- The plinth of an incubator holds mains wiring. This part closes it at the rear, keeps fingers out and comes off for service.
- Datum: x from the cabinet's middle, y forward from the back panel's rear face, z up from the bottom plate's upper face.
- Back panel above: lower edge at z 79. A rear cover lies flat across panel and strip, so their rear faces must be flush.
- Case sides: turned-in edges from x ±357 outward, rear face at y 1, with M5 threads at x ±369, z 10 and 67.
- Bottom plate: rear edge at y 18.
- A hose and two bundles of wires, each up to 8 mm thick, pass through at x 30, 60 and 90, z 52. Their insulation must not chafe.
- Earth connection, M4, at x 150, z 50.
- No load but handling. 2,000 a year.

This is a long, lightly loaded cover over mains wiring, so I use 1 mm galvanised steel, laser cut, folded once and powder coated. Steel can be earthed, and a 4 mm hole takes a clinched M4 stud for that.

The sheet is 764 mm wide and lies in the plane of the back panel, with a 0.7 mm gap below it. The rear cover therefore meets one flat face.

The lower edge is folded forward by 16 mm. This stiffens the strip and leaves only 2 mm to the bottom plate. The fold is 706 mm long and ends 4 mm short of the sides' turned-in edges, which it would otherwise hit. That leaves an opening of about 16 x 31 mm at each end, which admits a finger. A longer fold can't close it, since it would catch on those edges whenever the strip is fitted or taken off. I therefore ask the bottom plate's designer for an ear of 25 x 14 mm at each rear corner, from x ±355 to ±380 and back to y 4. The gaps left there are 4 mm at most. Without these ears the plinth isn't safe from fingers.

Three 12 mm holes take rubber grommets with 8 mm bores, so no wire touches a cut edge. Four M5 screws hold the strip.

The model, in build123d:

```python
"""Rear strip. Here z starts at the ground: the brief's z = 0, the bottom plate's upper face, is at z = 100."""

from build123d import *

T = 1
HALF = 385
BOTTOM = 100
FLOOR = 178  # top of the sheet that parts plinth from insulation
RETURN = 28
SCREW_X = 369  # line of the screws in the sides' turned-in edges
GROMMET = (12, 8)  # hole and bore
STRIP_Z = (110, 167)
PLINTH_LEADS = {"hose": (30, 152), "mains": (60, 152), "door": (90, 152)}
REAR_EARTH = (150, 150)
AXES = {"x": (1, 0, 0), "y": (0, 1, 0), "z": (0, 0, 1)}
CUT = Mode.SUBTRACT


def across(axis, at):
    return {"x": Plane.YZ.offset(at), "y": Plane.XZ.offset(-at), "z": Plane.XY.offset(at)}[axis]


def prism(axis, span, sketch, mode=Mode.ADD):
    with BuildPart() as body:
        with BuildSketch(across(axis, span[0])):
            add(sketch)
        extrude(amount=span[1] - span[0], dir=AXES[axis])
    add(body.part, mode=mode)


def shape(kind, places, *sizes, **words):
    """A sketch of one figure at several places."""
    with BuildSketch() as sketch:
        with Locations(*places):
            kind(*sizes, **words)
    return sketch.sketch


def outline(points):
    with BuildSketch() as sketch:
        with BuildLine():
            Polyline(*points, close=True)
        make_face()
    return sketch.sketch


def block(x, y, z, mode=Mode.ADD):
    with Locations((min(x), min(y), min(z))):
        Box(*(abs(b - a) for a, b in (x, y, z)), align=Align.MIN, mode=mode)


def rod(axis, span, d, places=((0, 0),), mode=Mode.ADD):
    prism(axis, span, shape(Circle, places, d / 2), mode)


def drill(axis, span, d, places=((0, 0),)):
    rod(axis, span, d, places, CUT)


def folded(axis, span, t, path):
    """Folded sheet, lying to the left of the path; the inside radius is one thickness."""
    near = [Vector(p) for p in path]
    left = [(b - a).normalized().rotate(Axis.Z, 90) for a, b in zip(near, near[1:])]
    far = [p + (m + n) * t / (1 + m.dot(n)) for p, m, n in zip(near, left[:1] + left, left + left[-1:])]
    bends = [(p, q) if m.cross(n).Z > 0 else (q, p) for p, q, m, n in zip(near[1:], far[1:], left, left[1:])]
    with BuildSketch() as section:
        add(outline(near + far[::-1]))
        for outer, inner in bends:
            fillet(section.vertices().sort_by_distance(outer)[0], 2 * t)
            fillet(section.vertices().sort_by_distance(inner)[0], t)
    prism(axis, span, section.sketch)


def both(x, zs):
    return [(s * x, z) for s in (-1, 1) for z in zs]


STRIP_SCREWS = both(SCREW_X, STRIP_Z)


def plinth_strip(top):
    """Lies at y = 0 to T, with a stiffening flange toward +y."""
    half = HALF - RETURN - 4  # the corners beyond stay open until the bottom plate gets its ears
    with BuildPart() as strip:
        block((3 - HALF, HALF - 3), (0, T), (BOTTOM + 2.5, top))
        folded("x", (-half, half), T, [(0, top), (0, BOTTOM), (16, BOTTOM)])
        drill("y", (0, T), 5.5, STRIP_SCREWS)
    return strip.part


with BuildPart() as strip:
    add(plinth_strip(FLOOR + 0.3))
    drill("y", (0, T), GROMMET[0], PLINTH_LEADS.values())
    drill("y", (0, T), 4, [REAR_EARTH])

result = strip.part
```
